On the 1.5 mm shaft of a 12 mm motor, this pinion starts a gear train at up to 23,000 rpm. It drives an acetal wheel of 21 teeth, module 0.3, 25-degree pressure angle and −0.15 profile shift, at 4.65 mm centre distance. Measured from the shaft's free end toward the motor, the wheel lies from 0 to 1.25 mm and the motor's fixed nose begins at 2.15 mm. Another wheel turns 0.45 mm beyond the shaft's end. The torque is 1.4 mNm at rated load and 7.8 mNm when stalled, and the reduction must be 2.1. For 5,000 motors a year.

A reduction of 2.1 to a 21-tooth wheel needs ten teeth. At 25 degrees, ten teeth are undercut unless the profile shift exceeds 0.11. The +0.15 used here is enough, and it balances the wheel's −0.15.

The pinion must grip a plain shaft through a thin wall. With a 1.48 mm bore, only 0.43 mm of metal remains under the tooth roots. Plastic would creep and slip there. Brass holds the 0.02 mm interference, hobs cleanly and runs well against acetal.

It is 1.9 mm long. That covers the 1.25 mm wheel, gives the press fit more length, and still leaves 0.25 mm to the motor's nose. There is no hub: a flat anvil presses the pinion flush with the shaft's end, so nothing stands out toward the wheel beyond.

The part in FreeCAD (millimetres):

```python
"""Motor pinion. Pressed flush with the shaft's end by a flat anvil, while a pin through the brush cap backs the shaft"""

import math
import FreeCAD as App
import Part
from FreeCAD import Vector

MODULE, PRESSURE_ANGLE = 0.3, 25  # the steeper flank gives the plastic teeth a broad root
PINION = 10
SHIFT = 0.15
BACKLASH = 0.015  # thinning of a tooth; the pinions keep their tip land
GEAR_PRESS = 0.02
MOTOR_PINION_L = 1.9
MOTOR_SHAFT = 1.5


def polar(r, a):
    return Vector(r * math.cos(a), r * math.sin(a), 0)


def involute(a):
    return math.tan(a) - a


def gear_outline(teeth):
    """Involute spur teeth with rounded roots, the first on the x axis."""
    alpha, pitch = math.radians(PRESSURE_ANGLE), MODULE * teeth / 2
    base, tip = pitch * math.cos(alpha), MODULE * (teeth / 2 + 1 + SHIFT)
    root = tip - 2.25 * MODULE
    thick = MODULE * (math.pi / 2 + 2 * SHIFT * math.tan(alpha)) - BACKLASH
    foot = root + 0.25 * MODULE

    def half(r):
        return thick / (2 * pitch) + involute(alpha) - involute(math.acos(min(base / r, 1)))

    flank, step, edges = [base, 0.6 * base + 0.4 * tip, tip], 2 * math.pi / teeth, []
    for a in (k * step for k in range(teeth)):
        rise = [polar(r, a - half(r)) for r in flank]
        fall = [polar(r, a + half(r)) for r in reversed(flank)]
        edges.append(Part.LineSegment(polar(foot, a - half(base)), rise[0]).toShape())
        edges.append(Part.Arc(*rise).toShape())
        edges.append(Part.Arc(rise[-1], polar(tip, a), fall[0]).toShape())
        edges.append(Part.Arc(*fall).toShape())
        edges.append(Part.LineSegment(fall[-1], polar(foot, a + half(base))).toShape())
        edges.append(Part.Arc(polar(foot, a + half(base)), polar(root, a + step / 2), polar(foot, a + step - half(base))).toShape())
    return Part.Face(Part.Wire(edges))


pinion = gear_outline(PINION).extrude(Vector(0, 0, MOTOR_PINION_L))
bore = Part.makeCylinder((MOTOR_SHAFT - GEAR_PRESS) / 2, MOTOR_PINION_L)

result = pinion.cut(bore)
Part.show(result)
```
